- Job: hold a rotating table disc down on its hub.
- The disc is 1,200 mm across and 9.5 mm thick. It lies on a flat hub face 176 mm across, and a spigot in its 25 mm bore stays just below its top.
- The hub has six M8 threads on a 70 mm circle, the first at 30 degrees from the x axis. The disc has clearance holes to match.
- An 8 mm dowel, 47 mm from the axis, locates the disc in rotation. Its top ends 1 mm below the disc's surface, and it must not work out.
- Worst load: a person leans on the disc's rim with 200 N. Ignore any other support.
- Visible in the middle of the table, wiped daily; nothing may snag a sleeve.
- 60 a year.

The rim load tips the disc about the hub's edge: 200 N x 512 / 88 is about 1.2 kN in all, or roughly 200 N a screw on average. That is little for M8, so the other needs set the size.

The cap is a plain aluminium disc, turned, then drilled and counterbored on the mill. At 108 mm across it reaches 54 mm from the axis. The dowel's far side is at 51 mm, so the cap covers it and keeps it in.

It is 18 mm thick. Counterbores 14 mm wide and 9 mm deep sink the 8 mm screw heads by 1 mm and leave 9 mm of metal under them. Both rims have a 1 mm chamfer, so the top edge is not sharp to a hand or cloth. The underside stays flat, since the spigot ends below the disc's surface.

CAD program (CadQuery, mm):

```python
"""Hub cap."""

import cadquery as cq

CLEAR = {3: 3.4, 4: 4.5, 5: 5.5, 6: 6.6, 8: 9, 10: 11, 12: 13.5, 20: 20.5}
CAP_D, CAP_H, CAP_PCD, CAP_SINK = 108, 18, 70, 9

part = (
    cq.Workplane("XY")
    .circle(CAP_D / 2)
    .extrude(CAP_H)
    .edges("%CIRCLE")
    .chamfer(1)
    .faces(">Z")
    .workplane(origin=(0, 0, CAP_H))
    .polarArray(CAP_PCD / 2, 30, 360, 6)
    .cboreHole(CLEAR[8], 14, CAP_SINK)
)

result = part
```
